Needed: 2,000 stub shafts a year. A robot's screen head nods on two shaft ends, of which this is one; it also shows a sensor how far the head has tilted.

All distances run along the tilt axis from the middle of the neck.
- The shaft stands fixed in a steel cheek lying from 18 to 20 mm, bore 10.03. It goes in from outside and is secured from inside.
- Keep clear of the first 5 mm, where a cable passes.
- A neck cover with a 13 mm hole lies from 29.4 to 31.4 mm.
- A ball bearing, bore 10, sits with its inner ring from 34 to 39 mm and needs a shoulder on its inner side.
- A magnet, 6 x 2.5 mm, must sit centred on the axis, facing a sensor board at 43 mm that turns with the head.
- Worst load: 50 N across the bearing when someone pushes the head.
- Indoors, no lubrication.

Every working surface is round and on one axis, so the shaft is turned. I use 303 stainless: it cuts well, needs no plating that would alter the bearing seat, and does not draw the magnet's field aside as plain steel would.

From inside out: a 10 mm end starts at 6 mm and is threaded M10 x 0.75 up to the cheek, for a thin nut. A 25 mm flange, 4 mm thick, bears on the cheek's outer face. With the nut it clamps the cheek, so the clamped faces take the bending and not the fit in the bore. Flats 22 mm across on the flange hold it while the nut is tightened.

A 12.5 mm neck passes the cover's 13 mm hole and ends at 34 mm as the bearing's shoulder. The 10 mm seat follows, with a pocket 6.1 mm across and 1.5 deep for the magnet, whose face then stands 3 mm from the board.

50 N at 18.5 mm from the thread's end gives 0.93 N m, about 13 MPa at the thread's root.

The model, in build123d:

```python
"""Sensor shaft."""

import math
from build123d import *

UP = (0, 0, 1)
DOWN = (0, 0, -1)
REAR = (0, 1, 0)
RIGHT = (1, 0, 0)
SIDES = (1, -1)
MAGNET_SEAT = 6.1
YOKE_X = 20
BRACKET_X = 35
JOURNAL = 10
TILT_WIDE = 5
LINING_T = 1
STUB_FLANGE = 25
SENSOR_FLATS = 22


def facing(point, way, across=None):
    """A plane at a point with its z along way."""
    return Plane(point, x_dir=across or (REAR if abs(Vector(way).X) > 0.9 else RIGHT), z_dir=way)


def peg(point, way, d, length, draft=0):
    """A round boss or hole; with draft it widens along way."""
    if not draft:
        return Solid.make_cylinder(d / 2, length, facing(point, way))
    return Solid.make_cone(d / 2, d / 2 + length * math.tan(math.radians(draft)), length, facing(point, way))


def rounded(wide, high, r):
    with BuildSketch() as outline:
        if 2 * r >= min(wide, high):
            SlotOverall(max(wide, high), min(wide, high), rotation=0 if wide > high else 90)
        else:
            RectangleRounded(wide, high, r)
    return outline.sketch.face()


def pad(point, way, wide, high, r, length, draft=0):
    """A boss or window with round corners; with draft it widens along way."""
    plane, grow = facing(point, way), length * math.tan(math.radians(draft))
    if not draft:
        return Solid.extrude(plane * rounded(wide, high, r), plane.z_dir * length)
    return Solid.make_loft([(plane * rounded(wide, high, r)).outer_wire(), (plane.offset(length) * rounded(wide + 2 * grow, high + 2 * grow, r + grow)).outer_wire()], ruled=True)


def turned(profile):
    """A body of revolution about z from (diameter, z) points."""
    with BuildPart() as body:
        with BuildSketch(Plane.XZ):
            Polygon(*[(d / 2, z) for d, z in profile], align=None)
        revolve(axis=Axis.Z)
    return body.part


STUB_FOOT = YOKE_X - 14
STUB_END = BRACKET_X + TILT_WIDE - 1
STUB_FLANGE_END = YOKE_X + LINING_T + 3
STUB_SHOULDER = 12.5
MAGNET_DEEP = 1.5


def stub(collar):
    """From the inside out: thread M10 x 0.75, seat in the yoke, flange, shoulder, bearing seat."""
    d, flange_end = JOURNAL, STUB_FLANGE_END
    return turned([(0, STUB_FOOT), (d - 1.2, STUB_FOOT), (d, STUB_FOOT + 0.6), (d, collar), (STUB_FLANGE, collar), (STUB_FLANGE, flange_end), (STUB_SHOULDER, flange_end),
                   (STUB_SHOULDER, BRACKET_X - 1), (d, BRACKET_X - 1), (d, STUB_END - 0.4), (d - 0.8, STUB_END), (0, STUB_END)])


with BuildPart() as shaft:
    add(stub(YOKE_X))
    add([pad((0, side * (SENSOR_FLATS / 2 + 1), 0), UP, STUB_FLANGE, 2, 0.5, STUB_END) for side in SIDES], mode=Mode.SUBTRACT)  # flats to turn it into its nut
    add(peg((0, 0, STUB_END), DOWN, MAGNET_SEAT, MAGNET_DEEP), mode=Mode.SUBTRACT)

result = shaft.part
```
